All lines of a palletizing robot enter through one panel in its base, and this is the panel. From its centre, seen from outside, the base has a seat of 230 by 96 mm round a 196 by 68 mm opening, with M5 threads at x -106, 0 and 106, y ±40. The main socket needs a 112 by 35 mm cut-out at (-25, 12), with M4 screws ±65 and ±16 mm from there. Two M12 air unions go at (58, 17) and (82, 17). A 31 mm battery holder sits at (70, -14), with M3 screws 21 mm to each side. A circuit board hangs behind (-25, -21) on M3 posts, ±58.5 and ±8 mm from there. A 4 mm² lead earths the socket's earth contact to a stud on the base. The panel must bond the socket's housing to the base as well, and take the push of the plug. Plan for 300 a year in dusty halls.

This is a flat sheet with many holes, and a laser cuts them all in one go without a tool, which suits 300 a year. I take DC01, 2 mm thick. The narrowest strip between two holes, beside the battery holder, is about 3.5 mm wide, no trouble for the laser.

The outline is 228 by 94 mm with 10 mm corners, 1 mm smaller than the seat on each side. Six screws hold it, two of them in the middle of the long edges, near the socket, where the plug pushes. Screw holes are a normal clearance size, 5.5 mm for M5. The air unions get 12.4 mm and the battery holder 31.5 mm.

Powder coating keeps rust off, but it insulates. So the sheet stays bare under the socket and under the screws that bond it to the base. The robot's earth doesn't hang on these screws: the socket's lead carries it, and stays on when the panel is unscrewed.

The model, in FreeCAD:

```python
"""Connector plate."""

import FreeCAD as App
import Part
from FreeCAD import Vector

CLEAR = {3: 3.4, 4: 4.5, 5: 5.5, 6: 6.6, 8: 9, 10: 11, 12: 13.5}
PANEL, PANEL_R, PANEL_T = (228, 94), 10, 2
PANEL_SCREWS = [(x, y) for x in (-106, 0, 106) for y in (-40, 40)]
SOCKET_AT, SOCKET_CUT, SOCKET_R, SOCKET_SCREWS = (-25, 12), (112, 35), 2, [(x, y) for x in (-65, 65) for y in (-16, 16)]
BOARD_AT = (-25, -21)
BOARD_HOLES = [(x, y) for x in (-58.5, 58.5) for y in (-8, 8)]
BATTERY_AT, BATTERY_SCREWS, AIR_PORTS, AIR_PORT_D = (70, -14), 42, [(58, 17), (82, 17)], 12
BATTERY_D = 31
BATTERY_HOLES = [(k * BATTERY_SCREWS / 2, 0) for k in (-1, 1)]
BOARD_POSTS = [(BOARD_AT[0] + x, BOARD_AT[1] + y) for x, y in BOARD_HOLES]
PANEL_HOLES = [(CLEAR[5], PANEL_SCREWS), (CLEAR[4], [(SOCKET_AT[0] + x, SOCKET_AT[1] + y) for x, y in SOCKET_SCREWS]), (AIR_PORT_D + 0.4, AIR_PORTS), (BATTERY_D + 0.5, [BATTERY_AT]),
               (CLEAR[3], BOARD_POSTS + [(BATTERY_AT[0] + x, BATTERY_AT[1]) for x, _ in BATTERY_HOLES])]


def rounded_plate(size, radius, at=(0, 0)):
    corner = Vector(at[0] - size[0] / 2, at[1] - size[1] / 2, 0)
    box = Part.makeBox(size[0], size[1], PANEL_T, corner)
    return box.makeFillet(radius, [e for e in box.Edges if e.BoundBox.ZLength > PANEL_T / 2])


plate = rounded_plate(PANEL, PANEL_R)
cuts = [rounded_plate(SOCKET_CUT, SOCKET_R, SOCKET_AT)]
for d, points in PANEL_HOLES:
    for x, y in points:
        cuts.append(Part.makeCylinder(d / 2, PANEL_T + 2, Vector(x, y, -1)))

result = plate.cut(cuts)
Part.show(result)
```
